The input amplifier of a pH meter has an input resistance of at least 10^12 ohm, so electric fields from the mains and from the circuits nearby must be kept off it. The screen stands on the circuit board over the amplifier; from the middle of that area, six solder lands 4 mm long lie at x ±19, y ±8 and at x 0, y ±15 mm, and tracks cross the outline between them. A socket begins 19.2 mm behind the middle, and a screw head 24 mm to the right; 5,000 a year, inside a closed console at 5 to 60 °C.

The screen must conduct, be soldered to the board and still let tracks pass beneath it. It is a lid of 0.3 mm DC01 steel, laser-cut as a flat cross with its four flanges folded down, then tinned so that it takes solder and doesn't rust at the cut edges.

It is 38 x 30 mm, so its flanges stand on the lands, and 7 mm high. The flanges stop 1 mm short of each corner. The corners stay open, so the sheet folds without tearing and needs no seam.

Six feet, each 4 mm wide, reach the board. Between them the flanges end 0.6 mm above it, so that the steel can't touch a track if the solder mask is scratched. Two feet on each short side and one on each long side hold the lid level while it is soldered, and connect it to the board on all four sides.

CAD program (build123d, mm):

```python
"""Shield."""

from build123d import *

SHIELD = (38, 30, 7)
SHIELD_SHEET = 0.3
SHIELD_FOOT, SHIELD_PITCH = (4, 0.6), 16  # the shield stands on six feet, clear of the tracks that pass under it
CUT = Mode.SUBTRACT

(length, width, height), t = SHIELD, SHIELD_SHEET
with BuildPart() as shield:  # a lid with four flanges and open corners
    for plane, span, run in ((Plane.XZ, length, width), (Plane.YZ, width, length)):
        with BuildSketch(plane):
            RectangleRounded(span, 2 * height, 2 * t)
            RectangleRounded(span - 2 * t, 2 * height - 2 * t, t, mode=CUT)
            split(bisect_by=Plane.XZ, keep=Keep.BOTTOM)
        extrude(amount=run / 2 - 1, both=True)
    with BuildSketch():
        Rectangle(length, width)
        with Locations((0, -SHIELD_PITCH / 2), (0, SHIELD_PITCH / 2)):
            Rectangle(length, SHIELD_FOOT[0], mode=CUT)
        Rectangle(SHIELD_FOOT[0], width, mode=CUT)
    extrude(amount=SHIELD_FOOT[1], mode=CUT)

result = shield.part
```
